- Job: last gear at each end of a spur train that makes the front and rear axles of a pipe crawler turn together.
- Datum: the outer end face, against a 15 x 21 mm shim ring. Distances run inward from it.
- Shaft: 15 mm, with two opposite 5 mm square keys standing 2.0 mm out of it.
- Mating gear: 48 teeth, module 1.5, 20°, hardened, from 2.1 to 10.1 mm; centres 63 mm apart.
- At 12.0 mm lies a circlip, or on the front axles the flat back, 54 mm across, of a bevel wheel.
- Housing wall: inner face at 1.0 mm, with a 28 mm hole round the shaft. At the rear, a sheet guard starts at 11.0 mm, with a 30 mm hole.
- Free radius round the shaft: 35 mm at 10.1 mm, but only 29.7 mm at 2.1 mm, as the housing's end wall runs into the side wall with a 10.5 mm radius.
- Load: 40 N m peak, both ways, 39 rpm, greased, in dry gas.
- 240 a year.

The centre distance fixes the teeth: 2 x 63 / 1.5 − 48 = 36. The rim is 8 mm wide and lies level with its mate. Its tips, 57 mm across, clear the housing's rounded corner by 29.7 − 28.5 = 1.2 mm radially, but by less on the slant. The corner's radius is struck from a point 25 mm from the shaft's axis and 11.5 mm inward, and the tips' outer edge lies √(3.5² + 9.4²) = 10.03 mm from there, so the least gap is 10.5 − 10.03 = 0.47 mm.

At 40 N m the tooth force is 40 / 0.027 = 1,480 N. Root bending is about 1,480 / (8 x 1.5 x 0.38) = 325 MPa, reversing, against a hardened mate. That calls for 42CrMo4, hobbed on its own bore so that the teeth run true, then hardened and ground. Teeth are 0.11 mm thinner than half the pitch, for backlash.

The hub is 12 mm long and fills the space between shim and circlip. It stands out 1.9 mm inward, which keeps the rim off the bevel wheel, and 2.1 mm outward into the wall's hole. Its 26 mm diameter passes both holes and leaves at least 3 mm of steel over each keyway. The two keys share the torque: 40,000 / (2 x 8.5 x 12 x 2) = 98 MPa on their sides. A 0.6 mm radius joins hub and rim.

CAD program (build123d, mm):

```python
"""Axle gear, about its shaft's axis. z runs outward from the crawler's middle plane; the datum, the outer end face, lies at z = 55."""

import math
from build123d import *

AXLE_D = 15
BARREL_Z = 56
AXLE_SHIM = 1
MODULE = 1.5
AXLE_TEETH = 36
GEAR_Z, GEAR_W, GEAR_HUB_Z, GEAR_HUB_END, GEAR_HUB_D = 44.9, 8, 43, BARREL_Z - AXLE_SHIM, 26
GEAR_KEY_ANGLES = (0, 180)
Z = Vector(0, 0, 1)
CUT = Mode.SUBTRACT


def polar(r, angle, centre=(0, 0)):
    return (centre[0] + r * math.cos(math.radians(angle)), centre[1] + r * math.sin(math.radians(angle)))


def outline(corners, plane=Plane.XY):
    """A closed outline; a corner's third number rounds it."""
    with BuildSketch(plane) as sketch:
        Polygon(*[c[:2] for c in corners], align=None)
        for c in corners:
            if len(c) > 2 and c[2]:
                fillet(sketch.vertices().sort_by_distance((*c[:2], 0))[0], c[2])
    return sketch.sketch


def prism(corners, plane, start, end, mode=Mode.ADD):
    extrude(outline(corners, plane.offset(start)), end - start, dir=plane.z_dir, mode=mode)


def oblong(xs, ys, r=0):
    return [(xs[0], ys[0], r), (xs[1], ys[0], r), (xs[1], ys[1], r), (xs[0], ys[1], r)]


def both(half):
    return (-half, half)


def turned(profile, mode=Mode.ADD):
    """Revolves (diameter, z) corners about z; a third number chamfers the corner, a negative one rounds it."""
    points, corners = [Vector(c[0] / 2, c[1]) for c in profile], []
    for k, (c, p) in enumerate(zip(profile, points)):
        edge = c[2] if len(c) > 2 else 0
        if edge > 0:
            corners += [tuple(p + (points[n % len(points)] - p).normalized() * edge)[:2] for n in (k - 1, k + 1)]
        else:
            corners.append((p.X, p.Y, -edge))
    revolve(outline(corners, Plane.XZ), Axis.Z, mode=mode)


def keyway(bore, wide, deep, start, end, angles=(0,)):
    for angle in angles:
        prism(oblong((0, bore / 2 + deep), both(wide / 2)), Plane.XY.rotated((0, 0, angle)), start, end, CUT)


def flank(module, teeth, thick, radii):
    """Points of a 20 degree involute flank, for a tooth along +x that is thick on the pitch circle."""
    base = module * teeth / 2 * math.cos(math.radians(20))
    involute = lambda r: math.tan(a := math.acos(min(base / r, 1))) - a
    return [polar(r, math.degrees(thick / (module * teeth) + involute(module * teeth / 2) - involute(r))) for r in radii]


def backlash(module):
    return 0.06 * module + 0.02


def toothed(module, teeth, start, wide):
    """Adds a spur gear's rim, with a tooth along +x."""
    pitch = module * teeth / 2
    radii = (pitch - 1.25 * module, pitch, pitch + module)
    side = flank(module, teeth, math.pi * module / 2 - backlash(module), radii)
    turn = lambda p, k, s: Vector(p[0], s * p[1], start).rotate(Axis.Z, k * 360 / teeth)
    edges = []
    for k in range(teeth):
        edges += [Edge.make_three_point_arc(*[turn(p, k, -1) for p in side]),
                  Edge.make_three_point_arc(turn(side[2], k, -1), turn((radii[2], 0), k, 1), turn(side[2], k, 1)),
                  Edge.make_three_point_arc(*[turn(p, k, 1) for p in side[::-1]]),
                  Edge.make_line(turn(side[0], k, 1), turn(side[0], k + 1, -1))]
    extrude(Face(Wire(edges)), wide, dir=Z)


with BuildPart() as gear:
    toothed(MODULE, AXLE_TEETH, GEAR_Z, GEAR_W)
    d, start, end = GEAR_HUB_D, GEAR_HUB_Z, GEAR_HUB_END
    turned([(0, start), (d, start, 0.3), (d, GEAR_Z, -0.6), (d + 4, GEAR_Z), (d + 4, GEAR_Z + GEAR_W), (d, GEAR_Z + GEAR_W, -0.6), (d, end, 0.3), (0, end)])
    turned([(0, start), (AXLE_D + 0.6, start), (AXLE_D, start + 0.3), (AXLE_D, end - 0.3), (AXLE_D + 0.6, end), (0, end)], CUT)
    keyway(AXLE_D, 5, 2.1, start, end, GEAR_KEY_ANGLES)

result = gear.part
```
